Between the body and the shin of a small posable toy robot, one link forms a ball joint at the hip and a hinge at the knee, whose axis runs along x, 13.8 mm below the hip centre. The hip socket is 7.8 mm across with a 6.9 mm mouth, a rubber pad pressing on the ball, and a slot running to the front that narrows to about 4.4 mm; the knee offers a pocket 10.4 mm across and 4.5 mm wide, a pivot 4.4 mm at its root, and a rubber ring of 5 mm bore and 8 mm outside that presses on one face. The link must take a bending moment of 0.45 N m in any direction and a 90 N pull, indoors and in damp hands, and 400,000 are needed a year.

Bending decides the material. The slot at the hip limits the stem to 3.5 mm wide; it is 3.8 mm deep. With 1.1 mm corner radii and a shallow groove down each side, 450 N mm gives about 65 MPa fore and aft and 80 MPa sideways. ABS would yield near 40 MPa, so the link is moulded in nylon with 30 % glass, good for about 100 MPa when damp. The 90 N pull adds only 8 MPa.

The ball is 7.8 mm, too big for the 6.9 mm mouth. A slot 1.3 mm wide and 4.2 mm high cores it along x. It thins the thickest section, and is narrow enough to leave the ball its girth.

The knee end is a disc 10 mm across and 4.4 mm thick, with 0.3 mm chamfers. Its bore is 4.6 mm at the middle and opens 1° to both sides, so two core pins can form it.

The part in build123d (millimetres):

```python
"""Thigh."""

import math
from build123d import *

KNEE_Z = 18
HIP_Z = 31.8
THIGH_L = HIP_Z - KNEE_Z
DRAFT = 1.0
FIT = 0.2  # play across the knee's pivot
HIP_BALL_D, STEM_W, STEM_D = 7.8, 3.5, 3.8
HIP_CORE = (1.3, -1.9, 2.3)  # width, bottom and top of a slot so narrow that the ball keeps its girth
KNEE_DISC_D, KNEE_DISC_T, KNEE_PIN_D = 10, 4.4, 4.4


def tan(degrees):
    return math.tan(math.radians(degrees))


def pin(start, end, d, draft=0.0):
    """A round pin, d across at its start and widening by its draft."""
    run = Vector(end) - Vector(start)
    plane = Plane(start, z_dir=run)
    plane = Plane(start, x_dir=plane.x_dir * 0.8 + plane.y_dir * 0.6, z_dir=run)
    return Solid.make_cone(d / 2, d / 2 + run.length * tan(draft), run.length, plane) if draft else Solid.make_cylinder(d / 2, run.length, plane)


def pin_x(at, x0, x1, d, draft=0.0):
    return pin((x0, *at), (x1, *at), d, draft)


def ball(centre, d, poles=(0, 0, 1)):
    return Solid.make_sphere(d / 2, Plane(centre, z_dir=poles))


width, bottom, top = HIP_CORE
with BuildPart() as thigh:
    add(ball((0, 0, 0), HIP_BALL_D, (1, 0, 0)))
    with BuildSketch(Plane.XY.offset(-2)):
        RectangleRounded(STEM_W, STEM_D, 1.1)
        with Locations((STEM_W / 2 + 0.25, 0), (-STEM_W / 2 - 0.25, 0)):
            Circle(0.6, mode=Mode.SUBTRACT)
    extrude(amount=2 + KNEE_PIN_D - THIGH_L)
    with Locations(Plane((0, 0, -THIGH_L), x_dir=(0, 0, -1), z_dir=(1, 0, 0))):
        disc = Cylinder(KNEE_DISC_D / 2, KNEE_DISC_T, mode=Mode.PRIVATE)
    add(disc.solid().chamfer(0.3, None, disc.edges().filter_by(GeomType.CIRCLE)))
    add([pin_x((0, -THIGH_L), 0, side * 3, KNEE_PIN_D + FIT, DRAFT) for side in (1, -1)], mode=Mode.SUBTRACT)
    with BuildSketch(Plane.YZ):
        with Locations((0, (bottom + top) / 2)):
            SlotOverall(top - bottom, width, rotation=90)
    extrude(amount=HIP_BALL_D / 2, both=True, taper=-DRAFT, mode=Mode.SUBTRACT)

result = thigh.part
```
